- Bearing at one end of a tilting magnet bar. The bar's other end has the bearing that locates it endwise, with 0.1 mm of end play.
- Datum: the thrust face on the bar's end, measured outward along the pivot axis.
- The anodised aluminium arm has a 24 mm hole from 0.5 to 10.05 mm, then a 29 mm recess.
- Through it runs a 19.94 mm steel shoulder; its 28 mm screw head starts at 12.1 mm.
- Bar and arm lengths may differ by 0.5 mm either way, and this bearing must not touch thrust face or head.
- Load: 5.5 kN across the axis at breakaway, a tenth of that in use. Motion: 35° each way, by hand, greased.
- It must conduct between shoulder and arm.
- 400 a year.

This end has to carry load across the axis and leave the bar free along it. The faces on either side are 12.1 mm apart, so I make the bush 10.8 mm long. A 1.4 mm flange rests on the recess floor and puts the bush midway, with 0.65 mm free at each end. The end play lets the bar shift 0.05 mm on top of the 0.5 mm of length error, 0.55 mm in all, so 0.1 mm is left. An 11 mm bush with a 1.5 mm flange would have only 0.55 mm at each end, and could touch the head.

Two other places stop the bar sooner. The thrust face is 30 mm across and meets the arm itself after only 0.5 mm, so I ask the arm's designer to face it back 0.15 mm around the hole, 32 mm across. The pin that limits the tilt, pressed into the arm below the hole, stands 0.5 mm off the floor of its groove in the bar's end, so I ask that end's designer for a groove 0.15 mm deeper. Both places then have 0.65 mm too; until both changes are made, a bar at the limit of its length error can still bind there. The model below includes neither the arm nor the bar's end.

Bare phosphor bronze conducts and runs well on steel; a plastic-lined bush would insulate the shoulder from the arm. So would the arm's anodising: its 24 mm hole must be plugged when the arm is anodised, so that the bush sits on bare metal. At breakaway the pressure is 5,500 / (20 x 10.2) = 27 MPa, counting only the bore between its chamfers.

It is turned from bar. The outside is 24.05 mm for the press fit, and the bore is turned to 20.04 mm because pressing closes it by about 0.04 mm. That leaves 0.06 mm of running play on the shoulder. Chamfers of 0.3 mm lead it into the hole and the shoulder into the bore.

The model, in FreeCAD:

```python
"""Floating bush. Z starts at the flange's outer face, 11.45 mm out from the thrust face, and runs inward to the bar."""

import FreeCAD as App
import Part
from FreeCAD import Vector

EDGE_BREAK = 0.3
BUSH_PRESS, CLOSE_IN = 0.05, 0.04  # a turned bush is so much larger outside, and its bore closes so much when it is pressed in
SHOULDER_D = 20
SHOULDER_HEAD_D = 28
PIVOT_BUSH = (SHOULDER_D, 24, 12, SHOULDER_HEAD_D, 2)  # the locating bush at the bar's other end: bore, outside, length, flange and its thickness
FLOATING_BUSH = (*PIVOT_BUSH[:2], 10.8, SHOULDER_HEAD_D, 1.4)  # this bush, shorter than the room between thrust face and head


def bush_outline(bore, outside, length, flange, flange_t, lead=EDGE_BREAK):
    """A flanged bush that stands on its flange, as (radius, z)."""
    return [(bore / 2 + lead, 0), (flange / 2, 0), (flange / 2, flange_t), (outside / 2, flange_t), (outside / 2, length - lead), (outside / 2 - lead, length), (bore / 2 + lead, length), (bore / 2, length - lead), (bore / 2, lead)]


def as_turned(bore, outside, *rest):
    """A bush's sizes before it is pressed in."""
    return (bore + CLOSE_IN, outside + BUSH_PRESS, *rest)


outline = bush_outline(*as_turned(*FLOATING_BUSH))

points = [Vector(r, 0, z) for r, z in outline]
profile = Part.Face(Part.makePolygon(points + points[:1]))

result = profile.revolve(Vector(0, 0, 0), Vector(0, 0, 1), 360)
Part.show(result)
```
